Design the on/off button in the top deck of a small drone.

- It passes a finger's press to a tactile switch on the board far below, and returns by itself.
- Datum: top of the switch's stem, on its axis; y aft, z up, in mm. The stem travels 0.25 down.
- The deck is 1.2 thick. Its outer face is 11.6 above the datum and falls aft at about 9°.
- Opening in the deck: 9.4 round on the switch's axis, with a slot 4.4 wide running aft to y 6.7.
- Fixing point under the deck: a 4.4 square pad facing down at z 7.6, centred at y 13.7, with a peg 1.44 across and 1.5 long.
- A light press must work it, but a parcel's shaking must not. Dry use.
- 100,000 a year.

A loose cap would need a guide and a spring. Here one ABS moulding is cap, spring and pushrod together.

The cap is 8.4 mm across with a 3.4 mm neck, which leaves a 0.5 mm gap round the sides. Its top follows the deck's slope. Behind the neck a short wall drops to a leaf, 3.4 wide and 1.1 thick, which runs aft under the deck to the pad. A 1.64 mm hole locates it on the peg, and glue holds it.

A post, 1.8 mm at its tip, reaches down and stops 0.4 mm above the switch, so the button doesn't rest on the stem. A full press is 0.4 + 0.25 = 0.65 mm. About 4.9 mm of leaf bends, which takes roughly 1.3 N besides the switch's own force and puts about 22 MPa in the leaf at the pad's edge. ABS stands that for a short press.

The part in build123d (millimetres):

```python
"""Power button. A cap on a flexure, with a post down to the switch.

The origin is the drone's, with y aft and z up; the brief's datum, the top of the switch's stem, lies at (0, -9.5, 40.3).
"""

import math
from build123d import *

WALL = 1.2
DRAFT = 1.0
HULL = [
    (-77.4, 29.8, 44.1, 21.7, 51.9, 21.1, 51.9, 13.0, 44.6, 0.55, 1.0),
    (-72.0, 30.3, 44.1, 21.6, 52.6, 20.3, 52.6, 11.9, 45.8, 0.55, 0.9),
    (-68.0, 30.6, 44.1, 21.4, 53.1, 19.2, 53.1, 9.0, 48.0, 0.55, 0.3),
    (-64.0, 30.8, 44.1, 21.0, 53.5, 18.4, 53.5, 8.6, 49.4, 0.55, 0.0),
    (-59.0, 30.9, 44.0, 19.4, 53.8, 17.2, 53.8, 9.2, 50.1, 0.52, 0.0),
    (-52.0, 30.9, 43.8, 17.6, 53.9, 16.2, 53.9, 9.9, 50.3, 0.46, 0.0),
    (-38.0, 30.9, 43.8, 16.4, 53.9, 14.0, 53.9, 8.6, 50.6, 0.36, 0.0),
    (-31.0, 30.7, 43.8, 15.8, 53.7, 12.7, 53.8, 7.9, 50.8, 0.34, 0.0),
    (-23.0, 26.1, 43.8, 15.1, 53.2, 11.2, 53.4, 7.0, 51.0, 0.34, 0.0),
    (-17.0, 21.8, 44.0, 14.6, 52.6, 9.8, 52.9, 6.4, 52.9, 0.34, 0.0),
    (-11.0, 19.0, 44.0, 14.2, 51.7, 9.6, 52.0, 6.0, 52.1, 0.34, 0.0),
    (4.0, 18.8, 41.6, 14.0, 49.3, 9.6, 49.6, 6.0, 49.7, 0.34, 0.0),
    (22.0, 18.6, 37.8, 13.7, 45.7, 9.6, 46.0, 6.0, 46.1, 0.34, 0.0),
    (37.0, 17.6, 34.4, 13.1, 42.6, 9.6, 42.9, 6.0, 43.0, 0.34, 0.0),
    (46.0, 15.2, 33.4, 12.2, 40.6, 9.0, 40.9, 6.0, 41.0, 0.34, 0.0),
    (56.0, 12.6, 31.4, 10.0, 38.2, 8.0, 38.4, 6.0, 38.5, 0.34, 0.0),
]
BUTTON_Y = -9.5
BUTTON_D = 8.4
BUTTON_NECK = 3.4
BUTTON_END = -2.9
BUTTON_PEG = 4.2
BUTTON_PAD = 47.9
BUTTON_LEAF = 1.1
BOARD_Z = 30.0
BOARD_T = 0.8
SWITCH_H = 9.5
SWITCH_GAP = 0.4


def slope(angle):
    return math.tan(math.radians(angle))


def row_at(rows, at):
    """The row at a station, on curves that pass through the given rows and never overshoot them."""
    k = max([0] + [i for i in range(len(rows) - 1) if rows[i][0] <= at])
    step = lambda i: rows[i + 1][0] - rows[i][0]
    rate = lambda i, c: (rows[i + 1][c] - rows[i][c]) / step(i)

    def tangent(i, c):
        if i in (0, len(rows) - 1):
            return rate(min(i, len(rows) - 2), c)
        p, q, u, v = rate(i - 1, c), rate(i, c), 2 * step(i) + step(i - 1), step(i) + 2 * step(i - 1)
        return (u + v) / (u / p + v / q) if p * q > 0 else 0

    h, t = step(k), (at - rows[k][0]) / step(k)
    return [(1 + 2 * t) * (1 - t) ** 2 * rows[k][c] + t * (1 - t) ** 2 * h * tangent(k, c) + t * t * (3 - 2 * t) * rows[k + 1][c]
            + t * t * (t - 1) * h * tangent(k + 1, c) for c in range(len(rows[0]))]


def rounded(corners, inset=0.0, height=0.0):
    """A closed outline through corners (x, y) or (x, y, radius), moved inward by inset."""
    points = [Vector(c[0], c[1], height) for c in corners]
    hand = math.copysign(1, sum(a.cross(b).Z for a, b in zip(points, points[1:] + points[:1])))
    arcs = []
    for i, (p, corner) in enumerate(zip(points, corners)):
        u, v = (p - points[i - 1]).normalized(), (points[(i + 1) % len(points)] - p).normalized()
        p += Vector(-u.Y - v.Y, u.X + v.X) * (hand * inset / (1 + u.dot(v)))
        if len(corner) < 3 or not corner[2]:
            arcs.append([p])
            continue
        radius, half = max(corner[2] - inset * math.copysign(1, hand * u.cross(v).Z), 0.2), math.acos(u.dot(v)) / 2
        arcs.append([p - u * (radius * math.tan(half)), p + (v - u).normalized() * (radius / math.cos(half) - radius), p + v * (radius * math.tan(half))])
    edges = []
    for arc, following in zip(arcs, arcs[1:] + arcs[:1]):
        if len(arc) > 1:
            edges.append(Edge.make_three_point_arc(*arc))
        edges.append(Edge.make_line(arc[-1], following[0]))
    return Wire(edges)


def prism(corners, start, end, draft=0.0, inset=0.0, plane=Plane.XY):
    """An outline on a plane, extruded from start to end along its normal; it narrows toward the end by the draft."""
    base = plane * rounded(corners, inset, start)
    if not draft:
        return Solid.extrude(Face(base), plane.z_dir * (end - start))
    return Solid.make_loft([base, plane * rounded(corners, inset + abs(end - start) * slope(draft), end)], ruled=True)


def rect(x0, x1, y0, y1, radius=0.0):
    return [(x0, y0, radius), (x1, y0, radius), (x1, y1, radius), (x0, y1, radius)]


def peg(at, diameter, start, end, draft=DRAFT, plane=Plane.XY):
    """A round boss or hole on a plane, from start to end along its normal; it narrows toward the end by the draft."""
    base = Plane(plane.from_local_coords((*at[:2], start)), x_dir=plane.x_dir, z_dir=plane.z_dir * math.copysign(1, end - start))
    height = abs(end - start)
    return Solid.make_cone(diameter / 2, diameter / 2 - height * slope(draft), height, base) if draft else Solid.make_cylinder(diameter / 2, height, base)


def deck(y):
    return row_at(HULL, y)[8]


SWITCH_TOP = BOARD_Z + BOARD_T + SWITCH_H


def button_plane():
    fall = (deck(BUTTON_Y - 4) - deck(BUTTON_END)) / (BUTTON_END - BUTTON_Y + 4)
    return Plane((0, BUTTON_Y, deck(BUTTON_Y)), x_dir=(1, 0, 0), z_dir=(0, fall, 1))


low = BUTTON_PAD - BUTTON_LEAF
with BuildPart() as button:
    with BuildSketch(Plane.XY.offset(low)):
        with Locations((0, BUTTON_Y)):
            Circle(BUTTON_D / 2)
            Rectangle(BUTTON_NECK, BUTTON_END - BUTTON_Y, align=(Align.CENTER, Align.MIN))
    extrude(amount=8)
    split(bisect_by=button_plane(), keep=Keep.BOTTOM)
    add(prism(rect(-6, 6, BUTTON_Y - 6, BUTTON_END - WALL), low - 1, 56).split(button_plane().offset(-WALL), Keep.BOTTOM), mode=Mode.SUBTRACT)
    with BuildSketch(Plane.XY.offset(low)):
        with Locations((0, BUTTON_END - WALL)):
            Rectangle(BUTTON_NECK, BUTTON_PEG + 2 - BUTTON_END + WALL, align=(Align.CENTER, Align.MIN))
        with Locations((0, BUTTON_PEG)):
            Circle(0.82, mode=Mode.SUBTRACT)
    extrude(amount=BUTTON_LEAF)
    add(peg((0, BUTTON_Y), 1.8, SWITCH_TOP + SWITCH_GAP, deck(BUTTON_Y) - 0.7, -0.7))

result = button.part
```
